We need a wheel for street skateboards, 200,000 a year, two to a truck. Measure from its middle plane.

It runs on two bearings, 22 mm outside and 7 mm wide, pressed in by hand press from either side. A spacer holds their inner rings 10 mm apart, so their inner faces lie at ±5 mm. The nut clamps rings and spacer but must put no load on the balls. End play on the bearings: 0.5 mm at most. On the inner side a round hanger end, 17 mm across, comes to 12.9 mm from the middle. On the outer side a 1/2 inch nut needs a socket.

The board above leaves room for 56 mm in diameter with a tread up to 20 mm wide, and for 40 mm overall width. Landings reach 2,000 N. Riders roll fast on concrete and push the wheel into slides.

Rolling fast and sliding on concrete both call for a hard, tough tread. Solid polyurethane of 99 Shore A is also stiff enough to hold the bearings itself, so no separate core is needed. It is cast, and the tread is then turned true.

The wheel is 53 mm across and 33 mm wide, with a 17 mm tread and rounded sides.

The bearing seats are 21.6 mm across, so the urethane stretches by 0.4 mm over each bearing and grips it. Between them stands a land 9.8 mm wide. It is 0.2 mm shorter than the spacer, so the nut clamps the spacer and not the balls, and the wheel has 0.2 mm of end play.

The land's 16 mm bore clears the spacer and still gives each outer ring a shoulder. Outside the bearings the mouth widens to 23 mm, which clears the hanger's end and lets a socket reach the nut.

The model, in CadQuery:

```python
"""Wheel."""

import cadquery as cq

WHEEL_D, WHEEL_W, TREAD_W, WHEEL_SIDE_R = 53, 33, 17, 26
WHEEL_MOUTH_D, WHEEL_FACE_D = 23, 25
BEARING_W = 7
WHEEL_SEAT_D, WHEEL_BORE = 21.6, 16  # the urethane stretches over a 608 bearing
SPACER_L = 10
LAND_W = SPACER_L - 0.2  # between the wheel's seats: the nut clamps the spacer, never the balls
HUB_W = SPACER_L + 2 * BEARING_W

wheel = (
    cq.Workplane("XZ")
    .moveTo(WHEEL_BORE / 2, LAND_W / 2)
    .lineTo(WHEEL_SEAT_D / 2, LAND_W / 2)
    .lineTo(WHEEL_SEAT_D / 2, HUB_W / 2)
    .lineTo(WHEEL_MOUTH_D / 2, WHEEL_W / 2)
    .lineTo(WHEEL_FACE_D / 2, WHEEL_W / 2)
    .radiusArc((WHEEL_D / 2, TREAD_W / 2), WHEEL_SIDE_R)
    .lineTo(WHEEL_D / 2, -TREAD_W / 2)
    .radiusArc((WHEEL_FACE_D / 2, -WHEEL_W / 2), WHEEL_SIDE_R)
    .lineTo(WHEEL_MOUTH_D / 2, -WHEEL_W / 2)
    .lineTo(WHEEL_SEAT_D / 2, -HUB_W / 2)
    .lineTo(WHEEL_SEAT_D / 2, -LAND_W / 2)
    .lineTo(WHEEL_BORE / 2, -LAND_W / 2)
    .close()
    .revolve(360, (0, 0, 0), (0, 1, 0))
)

result = wheel
```
